This piece closes the back of a robot joint's motor, holds the rotor's rear bearing and carries brake and electronics. z = 0 is its seating face on the motor support; z points away from the motor.

- Support: recess Ø61, 1.7 deep; M3 threads on Ø68 at 55° and 220°. Four M3 through-screws, also on Ø68, at 11.25° and every 90°.
- Winding: Ø40 to Ø57, up to z = −2. Three leads leave it at −35°.
- Bearing 17×26×5 from z = −3 to 2, pushed toward the motor by a wave spring, 1.0 high at 30 N.
- Brake, 1 N m, seated at z = 4: spigot Ø21.96 × 0.8, three M2.5 screws on Ø42 from 0°, entering 5.
- Three M2.5 studs, 4 long, on Ø56 at 90°, 160° and 250°.
- Barrel bore Ø76.

Yearly need: 4,500.

Loads are small: 30 N from the spring and 1 N m from the brake. Accuracy matters more, because the bearing must line up with the one at the motor's far end. The bearing seat and the locating step are therefore both turned, from 6061 bar.

The step is Ø60.99 and 1.5 deep, so it centres in the recess without bottoming and stays 0.5 off the winding. Inside the winding a Ø30 collar runs on to z = −3 to house the full bearing.

The bearing's seat is 6 mm long: 5 for the bearing and 1 for the spring, which rests on a lip. That lip's Ø22 hole also centres the brake.

The plate is 4 mm thick. With the step behind it, the M2.5 threads get 5.5 mm, so brake screws and studs end inside it, clear of the winding. An 8 mm slot lets the leads through. At Ø75 the plate clears the barrel by 0.5 mm all round.

CAD program (CadQuery, mm):

```python
"""Large rear plate. Z points as in the brief but starts at the joint's output seam: the seating face, the brief's z = 0, is at z = 70 here."""

from math import cos, radians, sin
import cadquery as cq

CLEAR = {3: 3.4}
LEAD_IN = 0.4
EDGE = 0.3
TRUE = 0.01
WALL = 5
REAR_BEARING = (17, 26, 5)  # 6803
PLATE_T = 4
SPRING_T = 1
PLATE_PILOT = 1.5
PLATE_SCREW_ANGLES = (55, 220)
LEAD_ANGLE = -35
NOTCH_W = 8
POST_CIRCLE = 56
POST_ANGLES = (160, 250, 90)

d = 86
gear_bolts = 16
iron = 51  # underside of the stator's stack
stator_d = 60
stack = 14
brake_d = 48

bore = d - 2 * WALL
gear_circle = bore - 8
rear_bearing = iron + stack + 2
plate_z = rear_bearing + 3
plate_seat = stator_d + 1
plate_top = plate_z + PLATE_T


def polar(r, angle):
    return (r * cos(radians(angle)), r * sin(radians(angle)))


def circle_of(d, count, start=0):
    return [polar(d / 2, start + 360 * k / count) for k in range(count)]


motor_bolts = circle_of(gear_circle, 4, 180 / gear_bolts)
brake_bolts = circle_of(brake_d - 6, 3)
plate_bolts = [polar(gear_circle / 2, angle) for angle in PLATE_SCREW_ANGLES]
POSTS = [polar(POST_CIRCLE / 2, angle) for angle in POST_ANGLES]

# (radius, z) of the turned section
seat = REAR_BEARING[1] / 2
boss = seat + 2
mouth = seat - 2
register = (plate_seat - TRUE) / 2
rim = (bore - 1) / 2
pilot = plate_z - PLATE_PILOT
lip = rear_bearing + REAR_BEARING[2] + SPRING_T
profile = [
    (seat, rear_bearing + LEAD_IN),
    (seat + LEAD_IN, rear_bearing),
    (boss - EDGE, rear_bearing),
    (boss, rear_bearing + EDGE),
    (boss, pilot),
    (register - LEAD_IN, pilot),
    (register, pilot + LEAD_IN),
    (register, plate_z),
    (rim - EDGE, plate_z),
    (rim, plate_z + EDGE),
    (rim, plate_top - EDGE),
    (rim - EDGE, plate_top),
    (mouth + EDGE, plate_top),
    (mouth, plate_top - EDGE),
    (mouth, lip),
    (seat, lip),
]

# Centres of the two ends of the slot for the motor's leads
inner, outer = stator_d / 2 - 2, bore / 2 - 6

plate = cq.Workplane("XZ").polyline(profile).close().revolve(360, (0, 0, 0), (0, 1, 0))

result = (
    plate.copyWorkplane(cq.Workplane("XY", origin=(0, 0, plate_top)))
    .pushPoints([polar((inner + outer) / 2, LEAD_ANGLE)])
    .slot2D(outer - inner + NOTCH_W, NOTCH_W, LEAD_ANGLE)
    .cutThruAll()
    .pushPoints(motor_bolts + plate_bolts)
    .hole(CLEAR[3])
    .pushPoints(brake_bolts + POSTS)
    .hole(2.5)
)
```
